I need the air-cooled barrel of a two-stroke, two per engine, 2,000 a year. Heights run outward from its seat on the crankcase gasket.

- Crankcase: 78 mm bore. Four M6 screws on a 90 mm circle, at 45 degrees to the exhaust, clamp head and barrel to it.
- Iron liner: 66.15 mm outside, with a lip 72 across and 5 thick. The lip's shoulder sits at 78.2. Three 16 mm ports at height 36, one opposite the exhaust and one 38 degrees to each side of it, need passages from the crankcase.
- Exhaust: 22 mm port at height 39. Its pipe is 28 mm outside and seats 37 mm from the axis. A 4 x 28 pin rises from the seat face, 46.5 mm from the axis, to lock it.

Firing pressure is about 3 MPa. The liner must stay tight at 200 °C, cooled by a 140 km/h airstream.

Heat decides the material: 6061-T6, turned from thick tube, fins plunged on the lathe and ports milled.

The liner bore is 66.00, so the liner is shrunk in 0.15 tight. At 200 °C aluminium has outgrown iron by about 0.14, so it still grips.

Twelve grooves, 4 mm wide at 6 mm pitch, leave 2 mm fins of 104 mm diameter, with about 0.08 m² of surface. The three transfer passages are 18 mm flutes beside the liner and reach 39 mm from the axis. The lower grooves therefore stop at 83 mm diameter, which leaves 2.5 mm of wall. Above the exhaust there are no flutes, and the grooves go down to 76.

A 4 mm spigot of 77.95 centres the barrel in the crankcase. The flutes would leave it as slivers on their side, so it is milled away there. The screws pass through the fins in 6.6 mm holes, and the fins are notched 8 mm wide along them. The barrel is painted black, with its fits masked.

CAD program (build123d, mm):

```python
"""Cylinder. z runs outward from the crankshaft's axis, so the seat on the gasket is at z = 88 (DECK); y runs up, away from the exhaust."""

import math
from build123d import *

CLEAR = {2: 2.4, 3: 3.4, 4: 4.5, 5: 5.5, 6: 6.6, 8: 9}  # clearance holes, ISO 273
HIGH = (Align.CENTER, Align.CENTER, Align.MAX)
X = Vector(1, 0, 0)
Z = Vector(0, 0, 1)
BORE = 60
GASKET = 0.5
RUNNING = 0.05
DECK = 88
NECK_BORE = 78
STUD_CIRCLE = 90
BARREL_TOP, FIN_D, FIN_ROOT, FIN_GAP, FIN_PITCH, FINS = 172, 104, (83, 76), 4, 6, 12
FIN_NOTCH = 8
LINER_D = 66
LINER_LIP = (72, 5)
FIRE_LAND = (66, 70, 0.3)
EXHAUST_AT = 127
EXHAUST_D = 22
STUB_D = 28
STUB_SEAT = 37
STUB_PIN, STUB_PIN_AT = (4, 28), 46.5  # holds the stub when heat loosens its fit
TRANSFER_AT, TRANSFER_D, FLUTE_D, FLUTE_TURNS = 124, 16, 18, (52, 90, 128)  # cross scavenging: the ports face the exhaust, and blow on the piston's deflector
SPIGOT_L, SPIGOT_CUT = 4, 18  # the cylinder's spigot is cut away from this far above the axis, where the transfer passages open


def frame(origin, z_dir, x_dir):
    """A place whose z lies along z_dir, and whose x lies as near to x_dir as it can."""
    z_dir, x_dir = Vector(z_dir).normalized(), Vector(x_dir)
    return Plane(origin=origin, z_dir=z_dir, x_dir=x_dir - z_dir * x_dir.dot(z_dir)).location


def polar(radius, degrees):
    return radius * math.cos(math.radians(degrees)), radius * math.sin(math.radians(degrees))


def circle_of(diameter, count, start=0):
    return [polar(diameter / 2, start + 360 * k / count) for k in range(count)]


def lathe(points):
    """The half section of a turned shape about z, from its corners (diameter, z)."""
    with BuildSketch(Plane.XZ) as section:
        Polygon(*[(d / 2, z) for d, z in points], align=None)
    return section.sketch


def bore(diameter, depth, *places):
    """Flat-bottomed holes that start at each place and run down its -z."""
    with Locations(*places):
        Cylinder(diameter / 2, depth, align=HIGH, mode=Mode.SUBTRACT)


def drill(diameter, *places, reach=100):
    """Holes right through, along the z of each place."""
    with Locations(*places):
        Cylinder(diameter / 2, 2 * reach, mode=Mode.SUBTRACT)


def radial(turn, radius, z):
    return frame((*polar(radius, turn), z), polar(1, turn), Z)


BARREL_FACE = BARREL_TOP - GASKET - FIRE_LAND[2]
STUDS = circle_of(STUD_CIRCLE, 4, 45)
FIN_GROOVES = [(DECK + 6 + FIN_PITCH * k, FIN_ROOT[DECK + 6 + FIN_PITCH * k > EXHAUST_AT + STUB_D / 2]) for k in range(FINS)]  # where each starts, and its root
NOTCH_Z = (FIN_GROOVES[0][0] + FIN_NOTCH / 2, FIN_GROOVES[-1][0] + FIN_GAP - FIN_NOTCH / 2)


def cylinder_section():
    top, (lip, thick), spigot = BARREL_FACE, LINER_LIP, NECK_BORE - RUNNING
    grooves = [point for z, root in FIN_GROOVES for point in ((FIN_D, z), (root, z), (root, z + FIN_GAP), (FIN_D, z + FIN_GAP))]
    return [(LINER_D, DECK - SPIGOT_L), (spigot - 1, DECK - SPIGOT_L), (spigot, DECK - SPIGOT_L + 0.5), (spigot, DECK), (FIN_D, DECK), *grooves, (FIN_D, top), (lip + 0.2, top), (lip + 0.2, top - thick), (LINER_D + 1, top - thick), (LINER_D, top - thick - 0.5)]


def spigot_relief():
    with BuildSketch(Plane.XY.offset(DECK)) as relief:
        with Locations((0, SPIGOT_CUT)):
            RectangleRounded(STUD_CIRCLE, 24, 9, align=(Align.CENTER, Align.MIN))
    return relief.sketch


with BuildPart() as jacket:
    revolve(lathe(cylinder_section()), Axis.Z)
    bore(FLUTE_D, DECK, *((*polar(BORE / 2, turn), TRANSFER_AT + TRANSFER_D / 2) for turn in FLUTE_TURNS))
    extrude(spigot_relief(), SPIGOT_L, dir=-Z, mode=Mode.SUBTRACT)
    bore(EXHAUST_D, FIN_D / 2, radial(-90, FIN_D / 2, EXHAUST_AT))
    bore(STUB_D, FIN_D / 2 - STUB_SEAT, radial(-90, FIN_D / 2, EXHAUST_AT))
    drill(CLEAR[6], *STUDS, reach=200)
    for x, y in STUDS:
        with BuildSketch(Plane((x, y, sum(NOTCH_Z) / 2), x_dir=Z, z_dir=(x, y, 0))):
            SlotCenterToCenter(NOTCH_Z[1] - NOTCH_Z[0], FIN_NOTCH)
        extrude(amount=FIN_D / 2, mode=Mode.SUBTRACT)
    bore(*STUB_PIN, frame((0, -STUB_PIN_AT, DECK), -Z, X))

result = jacket.part
```
